- Joins a servo motor to the bearing plate of a rotary table. Datum: input axis, motor face z = 0; table axis at y = -45.5 mm.
- Motor: 60 mm square flange, 50 mm pilot, four M4 screws on a 70 mm circle at 45°, entering from below.
- Bearing plate: face at z 28, 44.98 mm spigot down to z 21. M4 threads on a 53 mm circle at 62°, 118°, 242° and 298°; a 3 mm dowel at 20°.
- Lower bearing's outer ring: 42 mm, face at z 20 to 20.5, as the bearings' widths vary. It must be pressed upward through a 36 x 45 mm shim, 0.5 to 1 mm thick.
- Clamp inside: sweeps 35 mm, z 8.5 to 18.5. Its screw faces -x at y -11.5, z 13.5, and needs a 3 mm key.
- A 30 mm passage round the table axis stays free.
- 1,200 a year in lots of 100; flanges vary by order.

Because the flange changes between orders, I mill this piece from 6061-T6 billet; a new motor then needs a new program and no new tool.

The outside is 58 mm square. It ends 16.5 mm from the table axis and leaves the passage free. The corners are cut back to ears 6 mm thick, so the motor's M4 threads run right through: 1.5 diameters, less a small chamfer, where a blind hole would lose turns to the tap's lead.

Inside, a 50 mm recess takes the motor's pilot and a 38 mm bore clears the clamp by 1.5 mm. A shoulder at z 19.5 backs the shim, and a 45 mm bore above it fits the plate's spigot. The adapter's own screws seat at z 16, in deep counterbores that the motor covers. An 8 mm hole in the -x wall lets the key reach the clamp.

The part in CadQuery (millimetres):

```python
"""Motor adapter. Its shoulder clamps the input bearings' outer rings through the shim. Origin on the input axis, in the motor face."""

from math import cos, radians, sin, tan
import cadquery as cq

EDGE = 0.4  # chamfer on outside edges
LEAD = 0.5  # lead-in of bores, spigots and seats
SINK = 0.3  # chamfer at the mouth of a tapped or reamed hole
POINT = 118  # drill point
CLEAR = {3: 3.4, 4: 4.5}  # ISO 273
HEAD_BORE = {3: 6, 4: 7.5}
DOWEL = 3
DOWEL_DEPTH = 5
DOWEL_FREE = DOWEL + 0.2
STACK_W, STACK_R = 58, 3  # side of the square outline, and its corner radius
STACK_PCD = 53
ADAPTER_H, EAR_H = 28, 6
EAR_FILLET, EAR_EDGE, EAR_EDGE_FROM = 1, 0.6, 2  # blend at the foot of each relief; the ears' chamfer, and how far from the wall it begins
RELIEF_AT, RELIEF_R, RELIEF_EDGE_R = 17.5, 4.5, 0.5
ADAPTER_BORE = 38
MOTOR_PILOT_D, MOTOR_PILOT_H, MOTOR_PCD = 50, 3.5, 70  # flange of a 60 mm servo motor, M4
MOTOR_ANGLES = (45, 135, 225, 315)  # tapped right through, 1.5 d, as a tap leaves only four full turns in a closed ear
ADAPTER_SCREW_ANGLES, ADAPTER_SEAT_Z, ADAPTER_PIN_ANGLE = (62, 118, 242, 298), 16, 20
CLAMP_Z, CLAMP_OFFSET = 13.5, 11.5
ACCESS_D = 8
PLATE_H = 19
SPIGOT_D = 45
LIP_H = 3
BALL_W = 12
SHIM_H = 0.5
MOUNT_Z = ADAPTER_H + PLATE_H
NUT_Z = MOUNT_Z - LIP_H
UPPER_BALL_Z = NUT_Z - BALL_W
LOWER_BALL_Z = UPPER_BALL_Z - BALL_W
SHIM_Z = LOWER_BALL_Z - SHIM_H
UP = (True, True, False)


def circle_points(d, angles):
    return [(d / 2 * cos(radians(a)), d / 2 * sin(radians(a))) for a in angles]


ADAPTER_SCREWS = circle_points(STACK_PCD, ADAPTER_SCREW_ANGLES)
ADAPTER_PIN = circle_points(STACK_PCD, [ADAPTER_PIN_ANGLE])[0]
MOTOR_HOLES = circle_points(MOTOR_PCD, MOTOR_ANGLES)


def drilled(d, depth):
    """What a drilled hole takes away, down from z = 0: chamfered mouth, full size to depth, then the drill's point."""
    tip = depth + d / 2 / tan(radians(POINT / 2))
    return (
        cq.Workplane("XZ")
        .polyline([(0, 0), (d / 2 + SINK, 0), (d / 2, -SINK), (d / 2, -depth), (0, -tip)])
        .close()
        .revolve(360, (0, 0, 0), (0, 1, 0))
    )


def adapter_top():
    """The adapter above its ears."""
    height = ADAPTER_H - EAR_H
    base = cq.Workplane("XY", origin=(0, 0, EAR_H))
    return (
        base.box(STACK_W, 2 * RELIEF_AT, height, centered=UP)
        .union(base.box(2 * RELIEF_AT, STACK_W, height, centered=UP))
        .edges(cq.selectors.BoxSelector((-RELIEF_AT - 1, -RELIEF_AT - 1, EAR_H + 1), (RELIEF_AT + 1, RELIEF_AT + 1, ADAPTER_H - 1)))
        .fillet(RELIEF_R)
        .edges("|Z and (>X or <X or >Y or <Y)")
        .fillet(RELIEF_EDGE_R)
    )


half, bore, seat, pilot = STACK_W / 2, ADAPTER_BORE / 2, SPIGOT_D / 2, MOTOR_PILOT_D / 2

ears = (
    cq.Workplane("XY")
    .rect(STACK_W, STACK_W)
    .extrude(EAR_H)
    .edges("|Z")
    .fillet(STACK_R)
    .faces("<Z")
    .chamfer(EDGE)
    .faces(">Z")
    .chamfer(EAR_EDGE)
)

arm_w = 2 * (RELIEF_AT + EAR_EDGE_FROM)
core_w = STACK_W - 2 * STACK_R
outline = (
    cq.Workplane("XY")
    .box(STACK_W, arm_w, ADAPTER_H, centered=UP)
    .union(cq.Workplane("XY").box(arm_w, STACK_W, ADAPTER_H, centered=UP))
    .union(cq.Workplane("XY").box(core_w, core_w, ADAPTER_H, centered=UP))
)
body = (
    cq.Workplane("XY", origin=(0, 0, EAR_H / 2))
    .box(2 * STACK_W, 2 * STACK_W, EAR_H / 2, centered=UP)
    .union(adapter_top())
    .edges(cq.selectors.BoxSelector((-half - 1, -half - 1, EAR_H - 0.1), (half + 1, half + 1, EAR_H + 0.1)))
    .fillet(EAR_FILLET)
    .intersect(outline)
    .faces(">Z")
    .chamfer(EDGE)
)

bores = (
    cq.Workplane("XZ")
    .polyline([
        (0, 0), (pilot + LEAD, 0), (pilot, LEAD), (pilot, MOTOR_PILOT_H), (bore, MOTOR_PILOT_H), (bore, SHIM_Z), (seat, SHIM_Z),
        (seat, ADAPTER_H - LEAD), (seat + LEAD, ADAPTER_H), (0, ADAPTER_H),
    ])
    .close()
    .revolve(360, (0, 0, 0), (0, 1, 0))
)

result = (
    ears.union(body)
    .cut(bores)
    .faces("<Z")
    .workplane(origin=(0, 0, 0))
    .pushPoints(MOTOR_HOLES)
    .cskHole(4, 4 + 2 * SINK, 90, depth=EAR_H)
    .faces("<Z")
    .workplane(origin=(0, 0, 0))
    .pushPoints(ADAPTER_SCREWS)
    .cboreHole(CLEAR[4], HEAD_BORE[4], ADAPTER_SEAT_Z)
    .cut(drilled(DOWEL_FREE, DOWEL_DEPTH).translate((*ADAPTER_PIN, ADAPTER_H)))
    .faces("<X")
    .workplane(origin=(-half, -CLAMP_OFFSET, CLAMP_Z))
    .cskHole(ACCESS_D, ACCESS_D + 2 * SINK, 90, depth=half)
)
```
